We need the main plate of a camera quadcopter, 2,000 a year. Datum: aircraft centre, nose toward -x; sizes in mm.

- Below: four arms, 14 wide, at 45 degrees. M3 screws come up through them at (±38.2, ±38.2) and (±8.8, ±22.3), and electronics screws at (±15.25, ±15.25). One person tightens them all from below.
- Above: M3 standoffs at (-89, ±17), (-33, ±20.5), (43, ±19.5), (109, ±15.5); transmitter posts at (52.75 and 83.25, ±15.25); tail mount screws at (109, ±8.5).
- Free board mount in the nose: M2 at (-67.25 and -41.75, ±12.75).
- Camera plates: tabs 5 x 2.5 at (-87, ±12.25).

Each motor pulls up with 45 N, 220 from the centre. A second plate under the arms shares the load. The rear arms must slide out diagonally past the standoffs at x = 43. Keep it light; expect crashes and dust.

The plate is flat, so it is routed from 3 mm sheet and anodised. I choose 6061-T6: it is soft enough for self-clinching nuts, which 7075 is not. Twelve 4.25 mm holes, +0.08/0, take those nuts from above. The shank of the usual M3 nut measures up to 4.22 mm, so a 4.2 mm hole would be too tight. The screws draw them tighter into the plate, and nobody has to hold a nut.

Four lugs reach 60 mm out along the arms. 46 mm radii sweep them into each other at the sides, so the bending load meets no sharp corner.

Weight comes out in two ways. Windows go right through the nose, the middle and the tail. Elsewhere, pockets from below are 2 mm deep and leave a 1 mm skin. The full 3 mm stays round the nuts and standoffs.

The two holes at (43, ±19.5) are countersunk to 6.9 mm underneath. The screw heads there lie flush, and a rear arm slides past them. Pulled straight out, the corner of its root also passes the screws of the transmitter posts at (52.75, ±15.25): button heads under the plate would stand 0.5 mm in its way. So those two holes are countersunk to 6.9 mm as well, and take countersunk M3 screws. The camera tabs have round-ended slots, 2.7 mm wide, which a 2.5 mm cutter can follow.

CAD program (FreeCAD, mm):

```python
"""Deck."""

import math
import FreeCAD as App
import Part
from FreeCAD import Vector

ARM_ANGLES = (225, 135, 45, 315)  # front left, front right, rear right, rear left
ARM_SIDES = (-1, 1, -1, 1)  # -1: the mirrored arm
ARM_W = 14
DECK_T = 3
CAMERA_PLATE_T = 2.5
COUNTERSINK_D = 6.9
M2_CLEAR, M3_CLEAR = 2.2, 3.2
PRESS_NUT_HOLE = 4.25  # +0.08/0; the nut's shank measures up to 4.22
SIDE_FLARE_R = 46
LUG_REACH = 60
ARM_SCREWS = ((54, 0), (22, -9.5))  # along and across the arm
STACK_PITCH = 30.5  # flight stack and video transmitter: 30.5 x 30.5, M3
VTX_X = 68
SPARE_MOUNT_X, SPARE_MOUNT_PITCH = -54.5, 25.5  # free board mount in the nose: 25.5 x 25.5, M2
NOSE_POST, FRONT_POST, REAR_POST, TAIL_POST = (-89, 17), (-33, 20.5), (43, 19.5), (109, 15.5)
MOUNT_SCREW = (TAIL_POST[0], 8.5)  # draws the tail mount down on the deck
DECK_NOSE = ((-97.5, 22, 6), (-68, 19, 80), (-39, 21, 8))
DECK_TAIL = ((42, 30, 4), (49, 25, 4), (52, 20, 3), (60, 18, 10), (76, 18, 3), (80, 22, 3), (114, 20, 5))
DECK_WINDOWS = (
    ((-79, 3.5, 2), (-66, 3.5, 2), (-66, 9, 2), (-79, 9, 2)),
    ((-62, 3.5, 2), (-52, 3.5, 4), (-44, 8, 2), (-49, 12.5, 2), (-62, 10, 2)),
    ((-38.5, 2, 2), (-22, 2, 2), (-22, 12.5, 2), (-38.5, 12.5, 2)),
    ((57, 2.5, 2), (79, 2.5, 2), (79, 13.5, 3), (57, 13.5, 3)),
    ((88, 2.5, 2), (103, 2.5, 2), (103, 13, 3), (90, 15, 3)),
)
PLATE_SKIN, PLATE_POCKET_R = 1, 2.2
HUB_POCKET = ((-16, 7), (-7, 16), (7, 16), (16, 7))  # half
LUG_POCKETS = (  # one side; the other is mirrored
    ((-36, 30), (-30, 35.5), (-14, 27), (-14, 22), (-22, 17), (-28, 17), (-28, 24)),
    ((36, 30), (30, 35.5), (14, 27), (14, 22), (22, 17), (32, 17)),
)
DECK_MIDDLE_WINDOW = ((22, 12), (49, 12))  # half
DECK_MIDDLE_POCKETS = (((-95, 9), (-83.5, 9)), ((51, 10), (100, 10)))  # halves
CAMERA_W = 19
CAMERA_WASHER_T = 1.5
CAMERA_PLATE_Y = CAMERA_W / 2 + CAMERA_WASHER_T
DECK_TABS = (-87,)
TAB_L = 5
TAB_PLAY = 0.2


def polar(r, angle):
    return r * math.cos(math.radians(angle)), r * math.sin(math.radians(angle))


def on_arm(arm, along, across):
    """x, y of a point that is given in the sizes of an arm."""
    (ax, ay), (bx, by) = polar(along, ARM_ANGLES[arm]), polar(across * ARM_SIDES[arm], ARM_ANGLES[arm] + 90)
    return ax + bx, ay + by


def pair(point):
    return [(point[0], -point[1]), (point[0], point[1])]


def square(x, pitch=STACK_PITCH):
    return [(x + i * pitch / 2, j * pitch / 2) for i in (-1, 1) for j in (-1, 1)]


def flipped(corners):
    return [(x, -y, r) for x, y, r in reversed(corners)]


def both_sides(half):
    return [*half, *flipped(half)]


def rounded(points, r=PLATE_POCKET_R):
    return [(x, y, r) for x, y in points]


def profile(corners):
    """A face through corners (x, y, radius)."""
    points, bends = [Vector(x, y, 0) for x, y, _ in corners], []
    for k, (corner, (_, _, r)) in enumerate(zip(points, corners)):
        back = (points[k - 1] - corner).normalize()
        on = (points[(k + 1) % len(points)] - corner).normalize()
        half = back.getAngle(on) / 2
        leg = r / math.tan(half)
        middle = corner + (back + on).normalize() * (r / math.sin(half) - r)
        bends.append((corner + back * leg, middle, corner + on * leg))
    edges = []
    for k, (start, middle, end) in enumerate(bends):
        edges.append(Part.LineSegment(bends[k - 1][2], start).toShape())
        edges.append(Part.Arc(start, middle, end).toShape())
    return Part.Face(Part.Wire(edges))


def slot(x, y, separation, width):
    """A face with round ends, along x."""
    a, r = separation / 2, width / 2
    edges = [
        Part.LineSegment(Vector(x - a, y - r, 0), Vector(x + a, y - r, 0)),
        Part.Arc(Vector(x + a, y - r, 0), Vector(x + a + r, y, 0), Vector(x + a, y + r, 0)),
        Part.LineSegment(Vector(x + a, y + r, 0), Vector(x - a, y + r, 0)),
        Part.Arc(Vector(x - a, y + r, 0), Vector(x - a - r, y, 0), Vector(x - a, y - r, 0)),
    ]
    return Part.Face(Part.Wire([e.toShape() for e in edges]))


def drills(points, diameter):
    return [Part.makeCylinder(diameter / 2, DECK_T, Vector(x, y, 0)) for x, y in points]


def paired_pockets(outlines):
    """Each outline on both sides of the aircraft."""
    return [profile(corners) for points in outlines for corners in (rounded(points), flipped(rounded(points)))]


def middle_pocket(half):
    return profile(both_sides(rounded(half)))


ARM_NUTS = [on_arm(arm, *screw) for arm in range(4) for screw in ARM_SCREWS]
STACK, VTX_POSTS = square(0), square(VTX_X)
POSTS = [*pair(NOSE_POST), *pair(TAIL_POST), *pair(REAR_POST), *pair(FRONT_POST)]
CROTCH = ARM_W / math.sqrt(2)  # where the edges of two arms would cross
TAB_SLOT_W = CAMERA_PLATE_T + TAB_PLAY
TAB_Y = CAMERA_PLATE_Y + CAMERA_PLATE_T / 2


def deck_pockets():
    return [*map(middle_pocket, (HUB_POCKET, *DECK_MIDDLE_POCKETS)), *paired_pockets(LUG_POCKETS)]


lugs = [(*on_arm(1, LUG_REACH, ARM_W / 2), 2), (*on_arm(1, LUG_REACH, -ARM_W / 2), 2), (0, CROTCH, SIDE_FLARE_R),
        (*on_arm(2, LUG_REACH, -ARM_W / 2), 2), (*on_arm(2, LUG_REACH, ARM_W / 2), 2)]
deck = profile(both_sides([*DECK_NOSE, *lugs, *DECK_TAIL])).extrude(Vector(0, 0, DECK_T))

openings = [profile(corners) for window in DECK_WINDOWS for corners in (window, flipped(window))]
openings.append(middle_pocket(DECK_MIDDLE_WINDOW))
openings += [slot(x, y, TAB_L - 2 * TAB_PLAY, TAB_SLOT_W) for tab in DECK_TABS for x, y in pair((tab, TAB_Y))]
deck = deck.cut([face.extrude(Vector(0, 0, DECK_T)) for face in openings])

deck = deck.cut([
    *drills(ARM_NUTS + STACK, PRESS_NUT_HOLE),
    *drills(POSTS + VTX_POSTS + pair(MOUNT_SCREW), M3_CLEAR),
    *drills(square(SPARE_MOUNT_X, SPARE_MOUNT_PITCH), M2_CLEAR),
])

deck = deck.cut([face.extrude(Vector(0, 0, DECK_T - PLATE_SKIN)) for face in deck_pockets()])

# a rear arm slides out past these heads
sink_depth = (COUNTERSINK_D - M3_CLEAR) / 2  # 90 degrees
deck = deck.cut([
    Part.makeCone(COUNTERSINK_D / 2, M3_CLEAR / 2, sink_depth, Vector(x, y, 0))
    for x, y in pair(REAR_POST) + VTX_POSTS[:2]
])

result = deck.removeSplitter()
Part.show(result)
```
